This is the housing of a miniature air gripper, 3,000 a year: it clamps in a 10 +0.1 mm holder bore 12 mm deep (M3 set screw within 4.8 mm of the floor; M3 air port in a stub 6.6 mm across and 1.4 long) and forms the cylinder for a 7.97 mm piston with an 8 mm lip seal. Measured from the stub's end, the piston rests at 5.4 and rises 2.8, with a guide land up to 12.7 at rest and a fork 4.95 wide and 10.2 long that overhangs the cylinder from 15.9 up; two jaws 4.95 wide slide above it on two 2 mm rods, 18.6 long, at height 23.1 and 5.4 apart. A cap 22 x 12 outside and 20.5 x 10.5 inside sits at 14.5, its two end beads 0.75 high reaching in to radius 9.8; pressure is 8 bar, and each rod lifts with 15 N per jaw.

The body must be light, airtight and accurate in bore and rod seats, so it is turned and bored from 6061-T6 bar, milled and anodised.

The 8 mm bore leaves 1 mm of shank wall, stressed by 0.8 × 8 / 2 = 3.2 MPa. It is blind and bored from the jaws' side, so no plug is needed. The set-screw flat lies on solid metal below it. An 8.5 mm throat with a 30° cone guides the seal in past the channel's edges, yet is narrower than the 10.2 mm fork, so the 5.15 mm channel keys the piston.

The rod seats are 2.01 mm. Their axes lie 0.125 mm inside the channel walls, which leaves the rods' inner sides bare for the jaws. Each seat ends in a shoulder, and a 1.6 mm pilot runs on through for a punch that drives the rod out.

The guide walls, 20.2 x 10.2 mm, fit inside the cap. A groove 0.9 mm wide above the ledge takes its beads.

The model, in FreeCAD:

```python
"""Body."""

import FreeCAD as App
import Part
from FreeCAD import Vector
from math import radians, sqrt, tan

HEIGHT = 27.2  # over the jaws
EDGE = 0.1
LEAD_ANGLE = 30  # lead-in for the seal
DRILL_POINT = 140
STUB_D = 6.6  # carries the holder's 6 x 1 O-ring
STUB_ROUND = 0.2
PORT_THREAD = 3  # M3 air port
SHANK_D = 10  # h8, for a holder bore of 10 +0.1
SHANK_Z = 1.4
SHANK_ROUND = 0.4
COLLAR_D = 11.9  # 0.05 inside the milled flats
COLLAR_Z = 12
COLLAR_ROUND = 0.3
COLLAR_BLEND = 0.5
HEAD_D = 22
HEAD_W = 12
LEDGE_Z = 13.1
LEDGE_CORNER = 0.15
CAP_Z = 14.5
WALL_D = 20.2
WALL_W = 10.2
WALL_TOP = 25
WALL_CHAMFER = 0.3
CHANNEL_W = 5.15
CHANNEL_Z = 16
SNAP_GROOVE_D = 19.4
SNAP_GROOVE_W = 0.9
BORE_D = 8  # H7 after anodising
FLOOR_Z = 5.4  # stops the returning piston
DISH_D = 6  # spreads the air under the piston
THROAT_D = 8.5  # lets the seal's lip pass the edges of channel and rod seats untouched
FLAT_TOP = 4.8  # flat for the holder's DIN 913 M3 set screw
FLAT_DEPTH = 0.5
ROD_D = 2
ROD_Y = 2.7
ROD_Z = 23.1
ROD_SEAT_D = ROD_D + 0.01  # H7 after anodising, a push fit
ROD_SHOULDER_X = -9.2
ROD_PILOT_D = 1.6  # runs right through, for a punch that pushes the rod out
ROD_LEAD_X = 9.2  # where the seat's 90 degree countersink ends


def point_length(diameter, angle=DRILL_POINT):
    """Length of a drill's cone."""
    return diameter / 2 / tan(radians(angle / 2))


def polygon_face(points):
    """Face inside a closed polygon."""
    return Part.Face(Part.makePolygon(points + points[:1]))


def rounded_face(points, rounds):
    """Face inside a closed polygon, with a radius for each right-angled corner in rounds."""
    corners = []
    for i, p in enumerate(points):
        radius = rounds.get(i, 0)
        back = (points[i - 1] - p).normalize()
        ahead = (points[(i + 1) % len(points)] - p).normalize()
        middle = p + (back + ahead) * (radius * (1 - sqrt(0.5)))
        corners.append((p + back * radius, middle, p + ahead * radius))
    edges = []
    for i, (start, middle, end) in enumerate(corners):
        edges.append(Part.LineSegment(corners[i - 1][2], start).toShape())
        if i in rounds:
            edges.append(Part.Arc(start, middle, end).toShape())
    return Part.Face(Part.Wire(edges))


origin, x_axis, y_axis, z_axis = Vector(0, 0, 0), Vector(1, 0, 0), Vector(0, 1, 0), Vector(0, 0, 1)
bore, shank, collar, head, wall = BORE_D / 2, SHANK_D / 2, COLLAR_D / 2, HEAD_D / 2, WALL_D / 2
port, stub, throat, groove_top = PORT_THREAD / 2, STUB_D / 2, THROAT_D / 2, CAP_Z + SNAP_GROOVE_W
bore_top = CHANNEL_Z - (throat - bore) / tan(radians(LEAD_ANGLE))

# Stub, shank, collar, ledge and head
section = [(0, 0), (stub, 0), (stub, SHANK_Z), (shank, SHANK_Z), (shank, COLLAR_Z), (collar, COLLAR_Z),
           (collar, LEDGE_Z), (head - EDGE, LEDGE_Z), (head, LEDGE_Z + EDGE),
           (head, CAP_Z - EDGE), (head - EDGE, CAP_Z), (SNAP_GROOVE_D / 2, CAP_Z),
           (SNAP_GROOVE_D / 2, groove_top), (wall, groove_top),
           (wall, WALL_TOP - EDGE), (wall - EDGE, WALL_TOP), (0, WALL_TOP)]
rounds = {
    section.index((stub, 0)): STUB_ROUND,
    section.index((shank, SHANK_Z)): SHANK_ROUND,
    section.index((collar, COLLAR_Z)): COLLAR_ROUND,
    section.index((collar, LEDGE_Z)): COLLAR_BLEND,
}
body = rounded_face([Vector(0, r, z) for r, z in section], rounds).revolve(origin, z_axis, 360)

# Port and cylinder
section = [(0, 0), (port + EDGE, 0), (port, EDGE), (port, FLOOR_Z - point_length(DISH_D - PORT_THREAD)),
           (DISH_D / 2, FLOOR_Z), (bore, FLOOR_Z), (bore, bore_top), (throat, CHANNEL_Z),
           (throat, WALL_TOP - EDGE), (throat + EDGE, WALL_TOP), (0, WALL_TOP)]
body = body.cut(polygon_face([Vector(r, 0, z) for r, z in section]).revolve(origin, z_axis, 360))

# Flats of the ledge and of the guide walls
section = [(HEAD_W / 2, COLLAR_Z), (HEAD_D, COLLAR_Z), (HEAD_D, WALL_TOP),
           (WALL_W / 2 - WALL_CHAMFER, WALL_TOP), (WALL_W / 2, WALL_TOP - WALL_CHAMFER),
           (WALL_W / 2, CAP_Z), (HEAD_W / 2 - EDGE, CAP_Z), (HEAD_W / 2, CAP_Z - EDGE)]
flat = polygon_face([Vector(-HEAD_D, y, z) for y, z in section]).extrude(Vector(2 * HEAD_D, 0, 0))
body = body.cut(flat).cut(flat.mirror(origin, y_axis))

# The ledge's four corners are broken
x, y = sqrt(head ** 2 - (HEAD_W / 2) ** 2) - LEDGE_CORNER, HEAD_W / 2
corner = polygon_face([
    Vector(x, y, LEDGE_Z),
    Vector(x + 2 * LEDGE_CORNER, y - LEDGE_CORNER, LEDGE_Z),
    Vector(x + 2 * LEDGE_CORNER, y, LEDGE_Z),
]).extrude(Vector(0, 0, CAP_Z - LEDGE_Z))
for tool in (corner, corner.mirror(origin, y_axis)):
    body = body.cut(tool).cut(tool.mirror(origin, x_axis))

# Jaw channel
body = body.cut(Part.makeBox(HEAD_D, CHANNEL_W, HEIGHT, Vector(-HEAD_D / 2, -CHANNEL_W / 2, CHANNEL_Z)))

# Seats of the guide rods: countersink, reamed length, shoulder and pilot hole
seat, pilot = ROD_SEAT_D / 2, ROD_PILOT_D / 2
section = [(-wall, 0), (wall, 0), (wall, seat + wall - ROD_LEAD_X), (ROD_LEAD_X, seat),
           (ROD_SHOULDER_X, seat), (ROD_SHOULDER_X, pilot), (-wall, pilot)]
rod_seat = polygon_face([Vector(x, ROD_Y - r, ROD_Z) for x, r in section])
rod_seat = rod_seat.revolve(Vector(0, ROD_Y, ROD_Z), x_axis, 360)
body = body.cut(rod_seat).cut(rod_seat.mirror(origin, y_axis))

# Flat for the set screw, on the solid metal below the cylinder
body = body.cut(Part.makeBox(SHANK_D, 2 * FLAT_DEPTH, FLAT_TOP, Vector(-shank, shank - FLAT_DEPTH, 0)))

result = body.removeSplitter()
Part.show(result)
```
